- Leads used slurry from a stainless pan through a machine's wall into a hose.
- Datum: the inside of the pan's back sheet. Sheet and gasket together are 5 mm thick, and the wall behind them is 60 mm of cast iron with a 64 mm hole.
- The hose has a bore of 60 mm. It begins 15 mm behind the wall and is held by a clip 14 mm wide.
- A strainer with a sleeve of 55.8 mm, 40 mm long, is pushed in from the pan and taken out for rinsing.
- Flow: 60 l/min of oil with silicon carbide, without pressure.
- The joint with the pan must stay tight for good.
- 30 a year.

Hose and strainer call for a thin tube between 56 and about 60 mm. Standard 304 tube of 60.3 x 2 mm fits both. The hose goes on with a slight stretch, and the 56.3 mm bore leaves the strainer 0.5 mm of play. At 60 l/min the slurry would move at only 0.4 m/s if it filled the bore, so the tube drains freely.

The length adds up from the datum: 5 mm for sheet and gasket, 60 mm of wall, 15 mm of gap, and 45 mm inside the hose. That makes 125 mm. The 45 mm give the clip a full seat with room on both sides.

So the piece is tube sawn to length, with no machining. It is welded into the pan's back, flush inside so that nothing catches the grit, and pickled with the pan.

The model, in build123d:

```python
"""Pan spigot, along z from the pan into the hose. z = 0 is the wall's face toward the pan; the brief's datum, the inside of the pan's back, is at z = -5."""

from build123d import *

DRAIN_D = 60.3
DRAIN_HOSE_X = (75, 1075)
PAN_END_T = 3
THIN_WALL = 2
PAN_GASKET = 2
HERE, ADD, CUT = Location(), Mode.ADD, Mode.SUBTRACT


def revolved(profile):
    """Revolves corners given as (diameter, z) about the z axis."""
    profile = [p for p, before in zip(profile, [None, *profile]) if p != before]
    return Solid.revolve(Face(Wire.make_polygon([(d / 2, 0, z) for d, z in profile])), 360, Axis.Z)


def turned(profile, place=HERE, mode=ADD):
    add(place * revolved(profile), mode=mode)


def stepped(start, steps):
    """Corners of steps (diameter, up to z) and tapers (diameter, diameter, up to z)."""
    profile = []
    for *ds, end in steps:
        profile += [(ds[0], start), (ds[-1], end)]
        start = end
    return profile


def broken(profile, by):
    """Chamfers the edge of each shoulder of a shaft, or, with a negative size, of a bore."""
    found = profile[:1]
    for (before, _), (d, z), (after, _) in zip(profile, profile[1:], profile[2:]):
        if after == d and (d - 2 * by - before) * by > 0:
            found += [(d - 2 * by, z), (d, z + abs(by))]
        elif before == d and (d - 2 * by - after) * by > 0:
            found += [(d, z - abs(by)), (d - 2 * by, z)]
        else:
            found.append((d, z))
    return found + profile[-1:]


def shaft(start, *steps, place=HERE, lead=0.5, edge=0):
    """A stepped round along z with a lead-in chamfer at both ends; edge chamfers the shoulders."""
    (d0, z0), *between, (d1, z1) = broken(stepped(start, steps), edge)
    first = [(d0 - 2 * lead, z0), (d0, z0 + lead)] if len(steps[0]) == 2 else [(d0, z0)]
    last = [(d1, z1 - lead), (d1 - 2 * lead, z1)] if len(steps[-1]) == 2 else [(d1, z1)]
    turned([(0, z0), *first, *between, *last, (0, z1)], place)


def bore(start, *steps, place=HERE, leads=(0, 0), edge=0):
    """A stepped bore along z; leads are the chamfers at its two mouths."""
    (d0, z0), *between, (d1, z1) = broken(stepped(start, steps), -edge)
    turned([(0, z0), (d0 + 2 * leads[0], z0), (d0, z0 + leads[0]), *between, (d1, z1 - leads[1]), (d1 + 2 * leads[1], z1), (0, z1)], place, CUT)


outside = DRAIN_D
inside = DRAIN_D - 2 * THIN_WALL
zs = (-PAN_END_T - PAN_GASKET, DRAIN_HOSE_X[0] + 45)
lead = 0

with BuildPart() as piece:
    shaft(zs[0], (outside, zs[1]), lead=lead)
    bore(zs[0], (inside, zs[1]))

result = piece.part
```
